We need eight posts a year to hold the three 6 mm acrylic platforms of a small robot 51 mm apart, face to face. Four stand in each storey, all to one design, and each platform must come off without disturbing the one below.

Take the post's lower bearing face as datum. Below it lies a platform with a 4.5 mm hole. Under that comes either the top of another post or a low M4 lock nut, 4.8 mm high. Nothing may reach more than 13 mm below the datum, or it may touch the floor when the robot leans. Above the post lies another platform, held either by the next post or by an M4 screw that reaches 8.7 mm into this one. When someone lifts the robot by its top platform, each post carries about 6 N in tension. Clamping force may reach 250 N, and the acrylic should see no more than about 5 MPa.

A post that screws into the one below lets the stack come apart storey by storey, which one long rod through all the platforms would not. I turn it from 10 mm 6061 bar, with an M4 stud below and an M4 hole above.

The 10 mm end leaves about 53 mm² on the acrylic round the hole, so 250 N gives 4.7 MPa. The stud is 12 mm long: 6 mm through the platform and 6 mm into the next post, or through the lock nut with 1.2 mm to spare.

Its first 3 mm are a plain 4.3 mm pilot, which centres the post in the 4.5 mm hole and keeps threads off the acrylic there. A short cone leads it in. The upper thread is 10.5 mm deep in a 13 mm drilling, enough for the 8.7 mm screw, and its mouth is countersunk to 4.6 mm.

CAD program (FreeCAD, mm):

```python
"""Column."""

import FreeCAD as App
import Part
from FreeCAD import Vector

STOREY = 51
COLUMN_D, COLUMN_CHAMFER = 10, 0.3
STUD_L = 12
STUD_CHAMFER = 0.5
STUD_PILOT_D, STUD_PILOT_L, STUD_LEAD = 4.3, 3, 0.6  # centres the column in the deck
COLUMN_THREAD, COLUMN_DRILLED, COLUMN_SINK_D = 10.5, 13, 4.6  # M4, in the top of each column
M4_DRILL = 3.3

column = Part.makeCylinder(COLUMN_D / 2, STOREY)
column = column.makeChamfer(COLUMN_CHAMFER, [e for e in column.Edges if isinstance(e.Curve, Part.Circle)])

pilot = Part.makeCylinder(STUD_PILOT_D / 2, STUD_PILOT_L, Vector(0, 0, -STUD_PILOT_L))
lead = Part.makeCone(4 / 2, STUD_PILOT_D / 2, STUD_LEAD, Vector(0, 0, -STUD_PILOT_L - STUD_LEAD))
stud = Part.makeCylinder(4 / 2, STUD_L, Vector(0, 0, -STUD_L))
stud = stud.makeChamfer(STUD_CHAMFER, [e for e in stud.Edges if e.BoundBox.ZMax < -STUD_L + 0.01])
column = column.multiFuse([pilot, lead, stud]).removeSplitter()

top, down = Vector(0, 0, STOREY), Vector(0, 0, -1)
drilled = Part.makeCylinder(M4_DRILL / 2, COLUMN_DRILLED, top, down)
thread = Part.makeCylinder(4 / 2, COLUMN_THREAD, top, down)
sink = Part.makeCone(COLUMN_SINK_D / 2, 4 / 2, (COLUMN_SINK_D - 4) / 2, top, down)
column = column.cut(drilled.multiFuse([thread, sink])).removeSplitter()

result = column
Part.show(result)
```
